A robot's hollow column needs a bolting face at its top for the head plate that carries the lift drive.

- Datum: the column's centre; y points to the back.
- Column: 250 x 350 mm outside, 6 mm wall. A 12 mm rail plate on its front brings that face to y = -187.
- Head plate: 12 mm thick, 370 mm wide, from y = -272 to 210.
- The gearbox covers x 40 to 170, y -268 to -62, so no screw can be reached there.
- A counterweight with 226 mm wide guide shoes is lowered in from above.
- Peak load: the chain pulls 7.6 kN down at y = -216 and 0.6 kN at y = -115.
- 40 a year, indoors.

The flange is a 12 mm S235 frame, laser-cut and welded on to the tube's end. Its opening repeats the tube's bore, 238 x 338 mm, so the 226 mm shoes pass with 6 mm at each side.

It is 330 mm wide, which puts the screws at x = ±147, 22 mm outside the tube's wall. The front edge is flush with the rail plate. The back runs on to y = 210, to take a pair of screws behind the column.

There are five M10 threads, not six: the gearbox stands over the sixth place. The front strand pulls 29 mm ahead of the front edge, a moment of 7.6 x 29 = 220 N m. The rear screws hold it on a lever of 377 mm, with 0.6 kN between them. The plate's 12 mm gives each M10 1.2 diameters of thread.

The part in build123d (millimetres):

```python
"""Top flange."""

from build123d import *

edge_break = 0.5  # at 45 degrees, on the cut edges that a hand or a lead meets; pieces up to 300 long are tumbled instead
DOWN = (Align.CENTER, Align.CENTER, Align.MAX)
X = Vector(1, 0, 0)
Z = Vector(0, 0, 1)


def facing(normal, across):
    """Places on faces that look one way: local z is the normal, and on upright faces local y is up."""
    return lambda x=0, y=0, z=0: Plane((x, y, z), across, normal).location


top = facing(Z, X)
column_w, column_d, column_wall, column_r = 250, 350, 6, 15
flange_t = 12
face_t = 12
face_y = -column_d / 2 - face_t
flange_w = 330
flange_back = 210
head_bolts = [(-147, -150), (-147, 20), (-147, 190), (147, 20), (147, 190)]


def holes(face, points, d, depth):
    with Locations(*[face * Pos(*p) for p in points]):
        Cylinder(d / 2, depth, align=DOWN, mode=Mode.SUBTRACT)


def outer_edges(part):
    return ShapeList(edge for face in part.faces().filter_by(Plane.XY) for edge in face.outer_wire().edges())


def break_edges(edges):
    """Those of these edges that lie in a plate's two faces."""
    chamfer(edges.filter_by(Plane.XY), edge_break)


def outline(corners, radius=0):
    with BuildSketch() as shape:
        turn = sum(a[0] * b[1] - a[1] * b[0] for a, b in zip(corners, corners[1:] + corners[:1]))
        Polygon(*corners[:: 1 if turn > 0 else -1], align=None)
        if radius:
            fillet(shape.vertices(), radius)
    return shape.sketch


with BuildPart() as part:
    with BuildSketch():
        add(outline([(-flange_w / 2, face_y), (flange_w / 2, face_y), (flange_w / 2, flange_back), (-flange_w / 2, flange_back)], 6))
        RectangleRounded(column_w - 2 * column_wall, column_d - 2 * column_wall, column_r - column_wall, mode=Mode.SUBTRACT)
    extrude(amount=flange_t)
    break_edges(outer_edges(part))
    holes(top(z=flange_t), head_bolts, 10, flange_t)

result = part.part
```
